A small camera needs a mount that holds its lens over the image sensor, keeps side light out and keeps the focus once it is set.

Take the lens axis at the board's front face as datum, z outward. The sensor is centred there, 4.2 x 3.8 mm and 0.9 mm high. The board is 1.6 mm thick and has two holes for 1.6 x 6 mm self-tapping screws from behind, at y = +10 and -10. Solder joints begin 13 mm behind the axis, and the board's front edge is 13 mm ahead of it.

The lens barrel is threaded M12 x 0.5 from z = 5.5 to 18.3, where a 14 mm head begins. It is turned to focus, so leave some travel under the head. Someone may push sideways on the lens with 4 N at z = 21.4. Indoor use. We build 50,000 cameras a year, one mount each.

Focus must hold, so I choose black ABS, which hardly swells in damp air and blocks light. It is injection moulded with a plain neck, and the M12 x 0.5 thread is tapped afterwards; a moulded thread would need a core that unscrews.

The foot is 16.9 mm square with 1.3 mm walls, a closed room round the sensor. Two lugs at 20 mm pitch take the screws in 1.28 mm holes, with 6 - 1.6 = 4.4 mm of grip. A 4 N push fore or aft at 21.4 mm tips the foot about its edge, 8.45 mm from the screws: 86 / 8.45 = 10 N, or 5 N a screw.

The neck is 15.6 mm across, which leaves about 1.8 mm round the thread. It ends at z = 13.1, 5.2 mm below the lens's head, for focusing. The neck does not stop the lens in time, though: the barrel's back meets the sensor after 5.5 - 0.9 = 4.6 mm. So turn the lens in by no more than 4 mm, eight turns, from the place given. A 1.1 mm cross hole at z = 11.5, drilled through a small rib, takes a 1.4 mm screw that locks the barrel.

The model, in build123d:

```python
"""Lens holder. z = 0 lies on the board; as moulded, the neck is at the tap's core size and has no cross hole."""

import math
from build123d import *

DRAFT = 0.6  # degrees, on moulded walls
LEAN = math.tan(math.radians(DRAFT))
FOOT, FOOT_H, HOLDER_WALL, NECK_D, NECK_TOP = 16.9, 7.9, 1.3, 15.6, 13.1
LUG_PITCH = 20
LUG_D = 4.7
LUG_DISH = (3.2, 0.2)
HOLDER_SCREWS = [(0, s * LUG_PITCH / 2) for s in (-1, 1)]
LOCK_Z, LOCK_W, LOCK_HOLE = 11.5, 2.5, 1.1
LENS_THREAD, LENS_PITCH = 12, 0.5  # S-mount, M12 x 0.5
HOLDER_SCREW = (1.6, 6)
PILOT = 0.8
BOTTOM = (Align.CENTER, Align.CENTER, Align.MIN)


def level(z):
    return Plane.XY.offset(z)


tapped = True

with BuildPart() as holder:
    with BuildSketch():
        RectangleRounded(FOOT, FOOT, 0.3)
        SlotCenterToCenter(LUG_PITCH, LUG_D, rotation=90)
    extrude(amount=FOOT_H, taper=DRAFT)
    with BuildSketch(level(FOOT_H)):
        Circle(NECK_D / 2)
        with Locations((-NECK_D / 2 + 0.25, 0)):  # the lock screw's rib
            Rectangle(1.5, LOCK_W)
    extrude(amount=NECK_TOP - FOOT_H, taper=DRAFT)
    with BuildSketch():  # the sensor's dark room
        RectangleRounded(FOOT - 2 * HOLDER_WALL, FOOT - 2 * HOLDER_WALL, 0.8)
    extrude(amount=FOOT_H - HOLDER_WALL, taper=DRAFT, mode=Mode.SUBTRACT)
    core = (LENS_THREAD - LENS_PITCH) / 2
    if tapped:
        Cylinder(LENS_THREAD / 2, NECK_TOP, align=BOTTOM, mode=Mode.SUBTRACT)
    else:
        Cone(core - NECK_TOP * LEAN, core, NECK_TOP, align=BOTTOM, mode=Mode.SUBTRACT)
    with Locations((0, 0, NECK_TOP - 0.6)):
        Cone(core - 0.1, core + 0.5, 0.6, align=BOTTOM, mode=Mode.SUBTRACT)
    with Locations(*HOLDER_SCREWS):
        Cylinder(PILOT * HOLDER_SCREW[0] / 2, FOOT_H, align=BOTTOM, mode=Mode.SUBTRACT)
    with Locations(*[(x, y, FOOT_H - LUG_DISH[1]) for x, y in HOLDER_SCREWS]):
        Cone(HOLDER_SCREW[0] / 2, LUG_DISH[0] / 2, LUG_DISH[1], align=BOTTOM, mode=Mode.SUBTRACT)
    if tapped:
        with BuildSketch(Plane.YZ):
            with Locations((0, LOCK_Z)):
                Circle(LOCK_HOLE / 2)
        extrude(amount=-FOOT, mode=Mode.SUBTRACT)

result = holder.part
```
